A quadcopter's battery is strapped to its top plate and must not slide. This part lies between them.

- Battery: 230 g, pressing with up to 18.4 N.
- Datum: frame centre, x forward, mm. Screw heads 6 across stand 0.2 proud at (-68.3, ±8.1), (-28.6, ±15.2) and (30.4, 0). The battery mustn't touch them.
- Strap slots begin at y ±12.1.
- Keep the plate's seven windows open, corner radii mostly 0.9:
  - (-57.5, 0), (-54.5, ±4.6), (-40.3, ±7.4), (-47.3, 0)
  - (-40.8, 0), (-34.6, ±6.2), (-25.8, ±6.2), (-32, 0)
  - (-26.3, 0), (-20.1, ±6.2), (-15.4, ±6.2)
  - four triangles round (3.1, 0): fore and aft, apex 3.5 out, base 12.8 out and 17.2 wide; left and right, apex 2, base 8.7 and 13 wide
- 600 a year, used outdoors.

Grip calls for rubber. Self-adhesive sheet needs no screws, and one stroke of a steel-rule die cuts the outline and all seven windows. At 600 a year that is a cheap tool, where a mould would not pay.

The pad is 2 mm thick including its pips, so the battery rides well above screw heads that stand 0.2 mm proud.

It is 23.4 mm wide. Its edge at 11.7 mm stays 0.5 mm inside the middle screw heads and 0.4 mm inside the nearest strap slots. It is 80 mm long, from x −60.2 to 19.8, which takes in every window and ends short of the front and tail screws. The corners have 1.5 mm radii.

The sheet is bought embossed with square pips 0.15 mm high, in diagonal rows at 1.5 mm pitch. Grip when wet is to be tested.

CAD program (CadQuery, mm):

```python
"""Battery pad."""

from math import sqrt
import cadquery as cq

PAD_T = 2
WINDOW_R = 0.9
TOP_WINDOWS = [
    [(-57.5, 0, 3), (-54.5, 4.6, 8), (-40.3, 7.4, WINDOW_R), (-47.3, 0, WINDOW_R)],
    [(-40.8, 0, WINDOW_R), (-34.6, 6.2, WINDOW_R), (-25.8, 6.2, WINDOW_R), (-32, 0, WINDOW_R)],
    [(-26.3, 0, WINDOW_R), (-20.1, 6.2, WINDOW_R), (-15.4, 6.2, WINDOW_R)],
]
CROSS_X = 3.1  # four triangles round a diagonal cross
CROSS_END, CROSS_SIDE = (3.5, 12.8, 8.6), (2, 8.7, 6.5)  # distance of the apex, distance of the base, half the base
PAD_X, PAD_L, PAD_W, PAD_R = -20.2, 80, 23.4, 1.5
PIP_PITCH, PIP_W, PIP_H = 1.5, 0.9, 0.15  # the sheet is bought embossed with diagonal rows of square pips


def mirrored(half):
    """The corners of a shape that is symmetric about the x axis, from those of one side."""
    return [*half, *[(x, -y, r) for x, y, r in reversed(half) if y]]


def rounded(corners):
    """A polygon with a radius of its own at each corner."""
    outline = cq.Wire.makePolygon([cq.Vector(x, y, 0) for x, y, _ in corners], close=True)
    face = cq.Face.makeFromWires(outline)
    for x, y, radius in corners:
        corner = min(face.Vertices(), key=lambda v: (v.Center() - cq.Vector(x, y, 0)).Length)
        face = face.fillet2D(radius, [corner])
    return face.outerWire()


def battery_window_corners():
    """The windows that the top plate and its pad share."""
    windows = [mirrored(half) for half in TOP_WINDOWS]
    for k in (-1, 1):
        apex, base, half = CROSS_END
        windows.append(mirrored([(CROSS_X + k * apex, 0, WINDOW_R), (CROSS_X + k * base, half, WINDOW_R)]))
        apex, base, half = CROSS_SIDE
        windows.append([(CROSS_X, k * apex, WINDOW_R), (CROSS_X + half, k * base, WINDOW_R), (CROSS_X - half, k * base, WINDOW_R)])
    return windows


def battery_windows():
    return cq.Workplane("XY").newObject([rounded(corners) for corners in battery_window_corners()]).toPending()


def pip_places(face):
    """The staggered pips that lie wholly on a face of the pad."""
    step = PIP_PITCH / sqrt(2)
    along, across = int(PAD_L / 2 / step), int(PAD_W / 2 / step)
    grid = [(PAD_X + i * step, j * step) for i in range(-along, along + 1) for j in range(-across, across + 1) if (i + j) % 2]
    wires = face.Wires()

    def fits(at):
        point = cq.Vertex.makeVertex(*at, 0)
        return face.distance(point) < 1e-6 and all(wire.distance(point) > PIP_PITCH / 2 for wire in wires)

    return [at for at in grid if fits(at)]


# Self-adhesive rubber sheet
pad = (
    cq.Workplane("XY")
    .center(PAD_X, 0)
    .rect(PAD_L, PAD_W)
    .extrude(PAD_T - PIP_H)
    .edges("|Z")
    .fillet(PAD_R)
    .cut(battery_windows().extrude(PAD_T))
)
pips = (
    cq.Workplane("XY", origin=(0, 0, PAD_T))
    .pushPoints(pip_places(pad.faces("<Z").val()))
    .polygon(4, PIP_W * sqrt(2))
    .extrude(-2 * PIP_H)
)

result = pad.union(pips, clean=False)
```
